Five upright tubes of paper cups turn slowly over a fixed floor, and cups leave where the floor is open. Design that floor. Origin: the turning axis, at the top of a steel bracket that carries it.

- Tubes: 92 mm outside, centred on a 184 mm circle. Their carrier turns with its underside 17.3 mm above the bracket.
- Cups: 84 mm rim, 62 mm foot, 1.6 kg in all; they slide on the floor.
- Opening at (-66, -64), over an 86 mm throat.
- A 28 mm hub turns at the centre. Two screw heads, 7.6 mm wide, stand on the bracket at (-19, 6) and (38, 5).
- M4 screws from below hold the floor at (100, -40) and (-30, 60). Two more, at (-110, -20) and (-22, -108), hang a cup separator and reach 8 mm in.
- An M6 threaded sensor at (110, -59) must end just below the carrier.
- The bracket ends 86 mm behind the axis. 200 a year.

Paper cups have to slide without scuffing, and screws from below need thread. Acetal gives both in one piece, milled from plate, where a sheet-metal floor would need a slippery layer and weld nuts.

The disc is 286 mm across. The tubes reach out to 276 mm, so every cup stays supported, also behind the bracket's end, where the disc overhangs. It is 17 mm thick, which fills the height to 0.3 mm below the turning carrier. No cup's foot can catch in that gap, and the M4 screws find 8 mm of thread or more without reaching the top.

The opening is 88 mm, 2 mm wider than the throat below it. A 30 mm hole clears the hub. An 8.5 mm hole clears the motor's screw head at (38, 5), and a slot 8.5 mm wide, right through and open to the hub's hole, clears the one at (-19, 6). A round hole there would leave a web of only 0.6 mm to the hub's hole, 17 mm high, which can tear in milling or break off against the turning hub. The sensor screws into its own M6 thread, so its height can be set from below and then locked.

The model, in build123d:

```python
"""Magazine base."""

import math
from build123d import *

X, Y, Z = Vector(1, 0, 0), Vector(0, 1, 0), Vector(0, 0, 1)
CUT = Mode.SUBTRACT
MAG_D = 286
MAG_FLOOR = 17
TUBES = 5
TUBE_RING = 92
DROP_ANGLE = 224
TURRET_MOTOR_ANGLE = 30
BASE_SCREWS = ((100, -40), (-30, 60))
THROAT = 86
INDEX_RING, INDEX_ANGLE, INDEX_D = 125, DROP_ANGLE + 1.5 * 360 / TUBES, 6
PILLAR_RING = 62
PILLARS = (135, 315, 225)
WORM_HOLES = ((-13, 15), (35, -15), (-13, -15), (35, 15))


def polar(radius, angle):
    return radius * math.cos(math.radians(angle)), radius * math.sin(math.radians(angle))


def plane(way, at):
    """The sketch plane square to an axis. Its coordinates are y, z for X; x, z for Y; x, y for Z."""
    return Plane.YZ.offset(at) if way == X else Plane.XZ.offset(-at) if way == Y else Plane.XY.offset(at)


def rounds(way, centres, d, between, mode=Mode.ADD):
    """Cylinders along an axis."""
    with Locations(*[plane(way, sum(between) / 2).location * Pos(c) for c in centres]):
        Cylinder(d / 2, abs(between[1] - between[0]), mode=mode)


def holes(way, centres, d, between):
    rounds(way, centres, d, between, CUT)


DROP = polar(TUBE_RING, DROP_ANGLE)
INDEX_AT = polar(INDEX_RING, INDEX_ANGLE)
PILLAR_AT = [polar(PILLAR_RING, a) for a in PILLARS]
SEPARATOR_SCREWS = [(DROP[0] + x, DROP[1] + y) for x, y in PILLAR_AT[:2]]
TURRET_MOTOR_SCREWS = [tuple(Vector(p).rotate(Axis.Z, TURRET_MOTOR_ANGLE))[:2] for p in WORM_HOLES[:2]]

height = (0, MAG_FLOOR)
with BuildPart() as part:
    rounds(Z, [(0, 0)], MAG_D, height)
    holes(Z, [DROP], THROAT + 2, height)
    holes(Z, [(0, 0)], 30, height)
    holes(Z, TURRET_MOTOR_SCREWS[1:], 8.5, height)
    x, y = TURRET_MOTOR_SCREWS[0]
    with BuildSketch(), Locations((x / 2, y / 2)):  # a slot into the hub's hole: a round hole would leave a web of 0.6
        SlotCenterToCenter(math.hypot(x, y), 8.5, rotation=math.degrees(math.atan2(y, x)))
    extrude(amount=MAG_FLOOR, mode=CUT)
    holes(Z, [INDEX_AT], INDEX_D, height)
    holes(Z, SEPARATOR_SCREWS + list(BASE_SCREWS), 4, height)

result = part.part
```
